- Purpose: a removable operating tabletop slides along a fixed plate. This part, on the right edge, keeps the top from lifting and carries its latch. A mirrored one serves the left.
- Fixed plate: 300 wide, 280 long, 20 thick. Origin at the middle of its top face, y toward the patient's trunk.
- The top's saddle, an aluminium plate 25 thick and 400 wide, slides on that face and moves with this part.
- Latch: a bought index plunger, thread M16×1.5 and 26 long, with a 10 mm pin. The pin enters the plate's edge by 10 mm at y 85, 13 below the top face.
- Load: the patient's weight tips the saddle, and pulls up with about 5 kN near the leg end of this part.
- Beside the plate, other parts start 200 mm from the middle. Under it, fabric bellows reach 137 mm from the middle.
- It must slide by hand, after years of wiping with disinfectant.
- Sixty a year.

I mill an L-shaped bar in 6061-T6, as long as the plate, 280 mm, and hard anodise it because it slides.

The upright is 26 mm wide, exactly the plunger's thread length. It hangs from the saddle and stands 0.1 mm off the plate's edge. The hook reaches 12 mm under the plate, with another 0.1 mm of play, and is 14 mm thick. If 5 kN acts over 90 mm at the leg end, 6 mm from the root, it bends with 6 × 5,000 × 6 / (90 × 14²) = 10 MPa.

Four M8 screws go up into the saddle from below, with sunk heads. The hook's pull pries about the outer edge: 5 × 32 / 13 = 12 kN on the two nearest, 6 kN each, well under their clamping force of about 16 kN. Two 8 mm dowels fix the position, since the latch pin must find its hole.

The top is slid on from the leg side, and with only 0.1 mm of play a square trunk end of the hook would catch on the plate. So the hook's upper face slopes down by 2 mm over the last 15 mm at that end. Sideways, the plate's own corners, rounded by 24 mm, lead the top on.

CAD program (CadQuery, mm):

```python
"""Table guide. z counts from the floor: the top face of the fixed plate lies at z 735."""

import cadquery as cq

THREAD = {3: (0.5, 2.5, 3.4), 4: (0.7, 3.3, 4.5), 5: (0.8, 4.2, 5.5), 6: (1, 5, 6.6), 8: (1.25, 6.8, 9), 10: (1.5, 8.5, 11), 12: (1.75, 10.2, 13.5), 16: (2, 14, 17.5)}
CAP_HEAD = {3: (5.5, 3, 2.5), 4: (7, 4, 3), 5: (8.5, 5, 4), 6: (10, 6, 5), 8: (13, 8, 6), 10: (16, 10, 8)}  # ISO 4762
HEAD_PLATE, HEAD_PLATE_Z = (300, 280, 20), 715
GUIDE_W = 26
GUIDE_HOOK = 12
GUIDE_L = 280
GUIDE_LEAD = (15, 2)  # lead-in on the hook's trunk end, which meets the plate first: length and drop
TOP_LATCH_Y = 85
GUIDE_DOWEL_YS = (-85, 15)

SADDLE_Z = HEAD_PLATE_Z + HEAD_PLATE[2]
GUIDE_X = HEAD_PLATE[0] / 2 + 0.1
GUIDE_HOLES = [(0, y) for y in (-120, -50, 50, 120)]
GUIDE_DOWELS = [(0, y) for y in GUIDE_DOWEL_YS]
TOP_LATCH_Z = HEAD_PLATE_Z + HEAD_PLATE[2] / 2 - 3

low = HEAD_PLATE_Z - 0.1
guide = (
    cq.Workplane("XZ")
    .polyline([
        (GUIDE_X, SADDLE_Z),
        (GUIDE_X, low),
        (GUIDE_X - GUIDE_HOOK, low),
        (GUIDE_X - GUIDE_HOOK, low - 14),
        (GUIDE_X + GUIDE_W, low - 14),
        (GUIDE_X + GUIDE_W, SADDLE_Z),
    ])
    .close()
    .extrude(GUIDE_L / 2, both=True)
)

lead_in = (
    cq.Workplane("YZ", origin=(GUIDE_X - GUIDE_HOOK, 0, 0))
    .polyline([
        (GUIDE_L / 2 - GUIDE_LEAD[0], low),
        (GUIDE_L / 2, low - GUIDE_LEAD[1]),
        (GUIDE_L / 2, low),
    ])
    .close()
    .extrude(GUIDE_HOOK)
)
guide = guide.cut(lead_in)

underside = cq.Plane(origin=(GUIDE_X + GUIDE_W / 2, 0, low - 14), xDir=(1, 0, 0), normal=(0, 0, -1))
guide = (
    guide.copyWorkplane(cq.Workplane(underside))
    .pushPoints(GUIDE_HOLES)
    .cboreHole(THREAD[8][2], CAP_HEAD[8][0] + 2, 9)
)

guide = (
    guide.copyWorkplane(cq.Workplane("YZ", origin=(GUIDE_X + GUIDE_W, TOP_LATCH_Y, TOP_LATCH_Z)))
    .pushPoints([(0, 0)])
    .hole(16, GUIDE_W)
)

guide = (
    guide.copyWorkplane(cq.Workplane("XY", origin=(GUIDE_X + GUIDE_W / 2, 0, SADDLE_Z)))
    .pushPoints(GUIDE_DOWELS)
    .hole(8, 14)
)

result = guide
```
